Between a robot's wrist motor and its joint sits a double gear on a fixed axle. This part is its core: it carries the large wheel and drives the next stage.

- Datum: the casing pad, level 0. The axle is 20 mm in diameter. Two needle cages, 20 × 28 × 25 mm, run directly between axle and part.
- Thrust washers leave the room from 1 to 57.2 mm.
- The large wheel has a 35 mm bore and lies from 2 to 18 mm. It must stay fixed for life.
- The driven gear has 97 teeth, module 1.5, 20° pressure angle, from 38 to 56.5 mm, 93.75 mm away. The ratio is 97:28, with 0.1 mm of backlash shared equally.
- Torque: 100 N m for seconds, 47 N m without end; up to 720 rpm, in gear oil.
- Tooth flanks cannot be ground here.
- Quantity: 3,000 a year, two in each robot.

The needles need a hard track and the teeth a tough core, so the piece is 16MnCr5, turned, hobbed and carburised. Its 28 mm races are ground last, which removes the distortion where the needles run.

The teeth are 20 mm wide, from 37 to 57 mm, and overhang the driven gear at both sides. At 100 N m they carry 100 / 0.021 = 4.8 kN, about 490 MPa in root bending for the seconds of a peak. Under the tooth roots 5.1 mm of wall remains.

Inside, a rib of 24 mm bore and 5.4 mm width keeps the two cages apart and clears the axle by 2 mm all round. The length from 1 to 57 mm leaves 0.2 mm of end play.

The hub measures 35.02 mm, a light press for the wheel, which rests against a 38 mm collar at 18 mm. The wheel is laser welded on before hardening.

The model, in CadQuery:

```python
"""First lay pinion."""

import math
import cadquery as cq


def polar(radius, angle):
    return radius * math.cos(math.radians(angle)), radius * math.sin(math.radians(angle))


module, count, backlash = 1.5, 28, 0.1
thinning = backlash / 2
pinion_tip = module * (count / 2 + 1)
edge = 0.5
NEEDLE_CAGE = (20, 28, 25)
LAY_START = 1
LAY_END = 57
FIRST_HUB = 35
HUB_FIT = 0.02
RACE = NEEDLE_CAGE[1]


def gear_face(sketch, module, count, thinning):
    """Involute teeth of 20 degrees, the first one on +x."""
    pitch, angle = module * count / 2, math.radians(20)
    base, root, tip = pitch * math.cos(angle), pitch - 1.25 * module, pitch + 1.05 * module
    step = 360 / count

    def involute(r):
        return math.tan(math.acos(base / r)) - math.acos(base / r)

    def half(r):
        return math.degrees((math.pi / 2 - thinning / module) / count + involute(pitch) - involute(max(r, base)))

    sketch = sketch.moveTo(*polar(root, -half(root)))
    for k in range(count):
        mid = k * step

        def flank(r, side):
            return polar(r, mid + side * half(r))

        sketch = (
            sketch.lineTo(*flank(base, -1))
            .threePointArc(flank((2 * base + pitch) / 3, -1), flank(pitch, -1))
            .threePointArc(flank((pitch + tip) / 2, -1), flank(tip, -1))
            .lineTo(*flank(tip, 1))
            .threePointArc(flank((pitch + tip) / 2, 1), flank(pitch, 1))
            .threePointArc(flank((2 * base + pitch) / 3, 1), flank(base, 1))
            .lineTo(*flank(root, 1))
            .lineTo(*polar(root, mid + step - half(root)))
        )
    return sketch.close()


# The (radius, z) lines of the stepped shaft and bore, with each proud corner chamfered
hub = (FIRST_HUB + HUB_FIT) / 2
collar = 38 / 2
race = RACE / 2
rib = 24 / 2
start = 37

outer = [
    (hub - edge, LAY_START), (hub, LAY_START + edge), (hub, 18),
    (collar - edge, 18), (collar, 18 + edge), (collar, start),
    (pinion_tip - edge, start), (pinion_tip, start + edge),
    (pinion_tip, LAY_END - edge), (pinion_tip - edge, LAY_END),
]
inner = [
    (race + edge, LAY_START), (race, LAY_START + edge), (race, 26.3),
    (rib + edge, 26.3), (rib, 26.3 + edge), (rib, 31.7 - edge), (rib + edge, 31.7),
    (race, 31.7), (race, LAY_END - edge), (race + edge, LAY_END),
]

piece = cq.Workplane("XZ").polyline(outer + inner[::-1]).close().revolve(360, (0, 0, 0), (0, 1, 0))

# The room around the teeth
blank = cq.Workplane("XY").workplane(offset=start).circle(module * (count / 2 + 3))
gaps = gear_face(blank, module, count, thinning).extrude(LAY_END - start)

result = piece.cut(gaps)
```
